- Needed: 3,000 a year, one for each pole lever of an indoor circuit breaker.
- Job: tie the lever's two side plates together, so that their arms bend as one.
- The side plates are weldable steel, 4.76 thick, with 17 between them. Each arm is 25 wide.
- Measured along the arm from the pivot: a hub of 10.75 radius fills the gap at 0, and a drive rod's eye of 12.5 radius turns in it at 88.
- The rod pushes across the arm with 1,580 N. Its eye is 14 wide and may sit 1.5 off the middle.
- A guide rod stands between the plates, its near side 39 in front of the pivot. The arm leans up to 17° towards it, and up to 21° once the breaker's contacts have worn by the 3 allowed.
- 10,000 operations indoors, down to -5 °C.

With its eye 1.5 off the middle, the rod loads one side plate with 1,580 × 12.4/21.8 = 900 N and the other with 680 N. A plate between them evens that out, and keeps the arms from spreading.

It is a plain rectangle, 46 long and 17 wide, laser-cut from 4.76 mild steel and welded in. S235 suits the weld, and the thickness matches the side plates.

It runs from 16 to 62 along the arm. That leaves only 26 of each arm untied below the rod's pin, and 14 of air to the turning eye. At the other end it stays 6 off the hub, so that both can be welded.

It stands at the front edge of the arm, set 2 inside it. This step gives the weld a corner to lie in. At 17° of lean it passes the guide rod by more than 10, and at 21°, with worn contacts, still by about 7.

The part in OpenSCAD (millimetres):

```openscad
// Lever web.

$fn = 96;

PLATE = 4.76;
LEVER_W = 25;
FORK = 17;

translate([16, LEVER_W / 2 - 2 - PLATE, -FORK / 2])
    cube([62 - 16, PLATE, FORK]);
```
